A robot's forearm holds concentric shafts. This gear drives the outermost and supports the rear end of the one inside it. Measure from the outer face of the outer shaft's ball bearing, away from the forearm. That bearing's inner ring is 60 mm outside, and the rubber seal round it lies 0.3 mm below the face.

- The outer shaft is a tube, 50.02 mm outside and 40 mm inside, that ends at 18 mm. It has a keyseat for a round-ended 8 × 5 mm key, 14 mm long, sunk 3.1 mm.
- The driving pinion has 40 teeth, module 2.5, 20° pressure angle, at 135 mm centre distance. Its teeth lie from 11 to 31 mm.
- The inner shaft's bearing, 55 mm outside and 10 mm wide, lies from 20 to 30 mm. It must be free to move 0.3 mm endwise as the forearm warms.
- Screw heads on a 100 mm circle stand out to 9 mm, on a ring of 72 mm bore. The next gear's teeth start at 34 mm.
- The room is 184 mm across, but only 180 mm from the bearing's face out to 22 mm, and the gear goes in through that end.
- Torque is 27 N m at 1,850 rpm, in grease. Yearly need: 100.

Pinion and centre distance fix 68 teeth, with a tip diameter of 175 mm, which leaves 2.5 mm all round in the 180 mm end of the room. The rim is 18 mm wide, from 12 to 30 mm, inside the pinion's width and 3 mm clear of the screw heads. A 66 mm hub fills the 12 mm back to the bearing and passes through the 72 mm ring. At that size, though, its end face would be 6 mm wider than the bearing's inner ring and turn only 0.3 mm from the seal, which it would wear if the rubber bulged. So the last 1 mm of the hub is turned down to 58 mm: it touches the inner ring alone, and the 66 mm part stays 1.3 mm from the seal.

The bore is 49.94 mm, so it grips the 50.02 mm tube by 0.08 mm, and a keyway backs up the shrink fit. At the outer end I open a pocket of 55.02 mm, 11.5 mm deep. The 10 mm bearing slides in it with 1.5 mm to spare, five times the movement asked for.

That sliding seat must not wear, and nor must the flanks. 16MnCr5, turned, hobbed and case hardened, gives both a hard surface; bores and flanks are ground afterwards.

The model, in build123d:

```python
"""Gear 4. z = 0 is its outer end, 30 mm from the bearing's face, and z runs back to that face at z = 30."""

import math
from collections import namedtuple
from build123d import *

LEAD_IN, EDGE_BREAK, FINE_BREAK = 0.8, 0.5, 0.2             # at milled seats, on turned edges, and on shoulders of 1 or less
SEAL_CONE = 20
HEAVY_PRESS = 0.08
PRESS = 0.02
GLUE_GAP = 0.02                         # play of a bearing ring that floats, or is set with retaining compound
PITCH = {3: 0.5, 4: 0.7, 5: 0.8, 6: 1, 8: 1.25, 10: 1.5, 12: 1.75, 16: 2, 20: 2.5, 24: 3}
TAP_DRILL = {3: 2.5, 4: 3.3, 5: 4.2, 6: 5, 8: 6.8, 10: 8.5, 12: 10.2, 16: 14, 20: 17.5, 24: 21}
DRILL_POINT, JIG_POINT, RUN_OUT = 140, 118, 3               # carbide drills, and those of the radial drill, which makes the reamed holes; pitches drilled past a blind thread
Spot = namedtuple("Spot", "face d hole rise", defaults=(0, 8))              # a round flat, or a ring from hole to d
Flat = namedtuple("Flat", "face x0 x1 y0 y1 rise", defaults=(10,))          # a face milled right across
Bore = namedtuple("Bore", "face d depth cored fit rise seal", defaults=(0, True, 0, False))     # cored: its size as cast; rise: stock over its mouth; seal: it takes a lip seal
Slot = namedtuple("Slot", "face length width depth")                        # along the face's x, round at both ends
Tapped = namedtuple("Tapped", "face spots size depth through", defaults=(False,))
Drilled = namedtuple("Drilled", "face spots d depth sink_d sink", defaults=(0, 0))      # through, with a counterbore
Reamed = namedtuple("Reamed", "face spots d depth")
Turned = namedtuple("Turned", "start outside inside grooves cones", defaults=((), (), ()))
Spur = namedtuple("Spur", "module teeth z0 z1")


def polar(radius, degrees):
    return radius * math.cos(math.radians(degrees)), radius * math.sin(math.radians(degrees))


def belt(circles):
    """The face inside a belt that runs anticlockwise round circles (x, y, r); a negative r is a hollow corner."""
    normals = []
    for (x0, y0, r0), (x1, y1, r1) in zip(circles, circles[1:] + circles[:1]):
        normals.append(math.atan2(y1 - y0, x1 - x0) - math.acos((r0 - r1) / math.hypot(x1 - x0, y1 - y0)))
    on = lambda c, a: (c[0] + c[2] * math.cos(a), c[1] + c[2] * math.sin(a))
    edges = []
    for k, circle in enumerate(circles):
        a, b = normals[k - 1], normals[k]
        sweep = (b - a) % math.tau if circle[2] > 0 else -((a - b) % math.tau)
        edges += [Edge.make_three_point_arc(on(circle, a), on(circle, a + sweep / 2), on(circle, b)),
                  Edge.make_line(on(circle, b), on(circles[(k + 1) % len(circles)], b))]
    return Face(Wire(edges))


def revolved(points, plane=Plane.XY):
    """A solid of revolution about the plane's z from points (r, z), or (r, z, radius) at a round corner."""
    with BuildPart() as solid:
        with BuildSketch(Plane(plane.origin, plane.x_dir, -plane.y_dir)) as half:
            with BuildLine():
                Polyline(*[p[:2] for p in points], close=True)
            make_face()
            for r, z, radius in (p for p in points if len(p) > 2):
                fillet(half.vertices().sort_by_distance((r, z, 0))[0], radius)
        revolve(axis=Axis(plane.origin, plane.z_dir))
    return solid.part


def cone_length(fall, angle=SEAL_CONE):
    return fall / math.tan(math.radians(angle))


def contour(start, steps, inside=False, sharp=0, cones=()):
    """The (r, z) line of a stepped diameter, with its cones, and its other outside corners broken, but for those of the diameter sharp."""
    side, line, z0 = -1 if inside else 1, [], start
    leads = {(d, z): (fall, cone_length(fall, *angle)) for d, z, fall, *angle in cones}
    for k, (d, z1) in enumerate(steps):
        before, after = (steps[j][0] if 0 <= j < len(steps) else None for j in (k - 1, k + 1))
        rises = (d if other is None else side * (d - other) / 2 for other in (before, after))
        breaks = (0 if d in (0, sharp) or rise < 0.6 else EDGE_BREAK if rise > 1.1 else FINE_BREAK for rise in rises)
        (low, low_run), (high, high_run) = (leads.get((d, z), (size, size)) for z, size in zip((z0, z1), breaks))
        line += [(d / 2 - side * low, z0), (d / 2, z0 + low_run)][:1 + bool(low)] + [(d / 2, z1 - high_run), (d / 2 - side * high, z1)][:1 + bool(high)]
        z0 = z1
    return [point for point, before in zip(line, [None, *line]) if not before or math.dist(point, before) > 1e-6]


def turn(shape, sharp=0):
    """Adds a turned body about z."""
    bore = contour(shape.start, shape.inside or [(0, shape.outside[-1][1])], inside=True, cones=shape.cones)
    add(revolved(contour(shape.start, shape.outside, sharp=sharp, cones=shape.cones) + bore[::-1]))
    for d, z0, z1 in shape.grooves:
        add(revolved([(d / 2, z0), (d, z0), (d, z1), (d / 2, z1)]), mode=Mode.SUBTRACT)


def drill_depth(hole):
    """How deep the full diameter of the drill goes under a thread or a reamed hole."""
    return hole.depth + (RUN_OUT * PITCH[hole.size] if isinstance(hole, Tapped) else 0.5)


def pilot_drill(hole):
    return TAP_DRILL[hole.size] if isinstance(hole, Tapped) else hole.d - 0.2


def hole_profile(hole):
    if isinstance(hole, Drilled):
        mouth = [(hole.sink_d / 2, 6), (hole.sink_d / 2, -hole.sink), (hole.d / 2, -hole.sink)] if hole.sink_d else [(hole.d / 2, 0)]
        return [(0, mouth[0][1]), *mouth, (hole.d / 2, -hole.depth), (0, -hole.depth)]
    r, core = (hole.size if isinstance(hole, Tapped) else hole.d) / 2, pilot_drill(hole) / 2
    if isinstance(hole, Tapped) and hole.through:
        return [(0, 0), (r, 0), (r, -hole.depth), (0, -hole.depth)]
    deep, point = drill_depth(hole), JIG_POINT if isinstance(hole, Reamed) else DRILL_POINT
    return [(0, 0), (r, 0), (r, -hole.depth), (core, -hole.depth), (core, -deep), (0, -deep - core / math.tan(math.radians(point / 2)))]


def lead_length(bore):
    return cone_length(LEAD_IN) if bore.seal else LEAD_IN


def machine(*features):
    """Cuts these features out of the piece in hand."""
    for f in features:
        with Locations(f.face):
            if isinstance(f, Spot):
                add(revolved([(f.hole / 2, 0), (f.d / 2, 0), (f.d / 2, f.rise), (f.hole / 2, f.rise)]), mode=Mode.SUBTRACT)
            elif isinstance(f, Flat):
                with Locations((f.x0, f.y0)):
                    Box(f.x1 - f.x0, f.y1 - f.y0, f.rise, align=Align.MIN, mode=Mode.SUBTRACT)
            elif isinstance(f, Bore):
                r, lead = f.d / 2, LEAD_IN * f.fit
                add(revolved([(0, f.rise), *[(r + lead, f.rise)] * bool(f.rise), (r + lead, 0), *[(r, -lead_length(f))] * f.fit, (r, -f.depth), (0, -f.depth)]), mode=Mode.SUBTRACT)
            elif isinstance(f, Slot):
                add(stadium(f.length, f.width, -f.depth, 0), mode=Mode.SUBTRACT)
            else:
                with Locations(*f.spots):
                    add(revolved(hole_profile(f)), mode=Mode.SUBTRACT)


def stadium(length, width, z0, z1):
    half = (length - width) / 2
    return Solid.extrude(Plane.XY.offset(z0) * belt([(-half, 0, width / 2), (half, 0, width / 2)]), (0, 0, z1 - z0))


WRIST_GEAR_TEETH = 68
ROOT_BEARING = (50, 80, 16)             # 6010
TUBE_KEY = (8, 5, 3.1)                  # DIN 6885-3; the walls of the hollow shafts take no larger one, and without the shrink fit its 6 mm of straight flank would bear 95 MPa at 27 N m
BACKLASH, PRESSURE_ANGLE = 0.06, 20     # backlash of one gear, in modules
Gear = namedtuple("Gear", "blank teeth bore key", defaults=(0, None))
PILOT_BEARING = (35, 55, 10)


def tip_d(teeth):
    return teeth.module * (teeth.teeth + 2)


WRIST_TEETH = Spur(2.5, WRIST_GEAR_TEETH, 0, 18)
PILOT_POCKET = PILOT_BEARING[2] + 1.5   # the middle shaft's rear bearing floats in gear 4, as the alloy forearm grows more than the shaft
GEAR_4_BORE = ROOT_BEARING[0] + PRESS - HEAVY_PRESS         # it is shrunk on to the same seat as the bearing
HUB_STEP = (58, 1)                      # the hub's end, which touches the bearing's inner ring alone and keeps off its seal
GEAR_4 = Gear(Turned(0, [(tip_d(WRIST_TEETH), WRIST_TEETH.z1), (66, 30 - HUB_STEP[1]), (HUB_STEP[0], 30)], [(PILOT_BEARING[1] + GLUE_GAP, PILOT_POCKET), (GEAR_4_BORE, 30)]), WRIST_TEETH, GEAR_4_BORE, TUBE_KEY)


def flank(module, teeth, radii):
    """Half the tooth's angle, in degrees, at each of these radii."""
    pitch = module * teeth / 2
    roll = lambda r: math.acos(min(pitch * math.cos(math.radians(PRESSURE_ANGLE)) / r, 1))
    involute = lambda r: math.tan(roll(r)) - roll(r)
    return [math.degrees(module * (math.pi / 2 - BACKLASH) / 2 / pitch + involute(pitch) - involute(r)) for r in radii]


def toothed(teeth):
    """The face of a spur gear, with a tooth on +x."""
    m, step = teeth.module, 360 / teeth.teeth
    radii = [m * (teeth.teeth / 2 + k) for k in (-1, -0.5, 0, 0.5, 1)]
    halves, root = flank(m, teeth.teeth, radii), m * (teeth.teeth / 2 - 1.25)
    edges = []
    for at in (k * step for k in range(teeth.teeth)):
        rising, falling = ([polar(r, at + side * a) for r, a in zip(radii, halves)] for side in (-1, 1))
        floor = [polar(root + rise * m, at + step / 2 + side * (step / 2 - halves[0]) * out) for side, out, rise in ((-1, 0.68, 0.06), (0, 0, 0), (1, 0.68, 0.06))]
        edges += [Edge.make_spline(rising), Edge.make_three_point_arc(rising[-1], polar(radii[-1], at), falling[-1]), Edge.make_spline(falling[::-1]),
                  Edge.make_spline([falling[0], *floor, polar(radii[0], at + step - halves[0])])]
    return Face(Wire(edges))


def keyway_top(bore, key):
    return bore / 2 + key[1] - key[2] + 0.2


def keyway(bore, key, z0, z1):
    """Cuts a hub's keyway on the +x side."""
    with Locations((0, 0, z0)):
        Box(keyway_top(bore, key), key[0], z1 - z0, align=(Align.MIN, Align.CENTER, Align.MIN), mode=Mode.SUBTRACT)


def spur_gear(gear, *holes):
    """Case hardened to 60 HRC, with bore and flanks ground after that, to ISO 1328 grade 6, for up to 17 m/s.
    At 27 N m, with a dynamic factor of 2.1 and a face factor of 1.3, the flanks bear 360 MPa, and pit at 1500."""
    teeth = gear.teeth
    with BuildPart() as wheel:
        turn(gear.blank._replace(outside=[(min(d, tip_d(teeth) - 5 * teeth.module), z) for d, z in gear.blank.outside]), sharp=tip_d(teeth) - 5 * teeth.module)
        with BuildSketch(Plane.XY.offset(teeth.z0)):
            add(toothed(teeth))
            Circle(tip_d(teeth) / 2 - 3 * teeth.module, mode=Mode.SUBTRACT)
        extrude(amount=teeth.z1 - teeth.z0)
        if gear.key:
            keyway(gear.bore, gear.key, 0, gear.blank.outside[-1][1])
        machine(*holes)
    return wheel.part


result = spur_gear(GEAR_4)
```
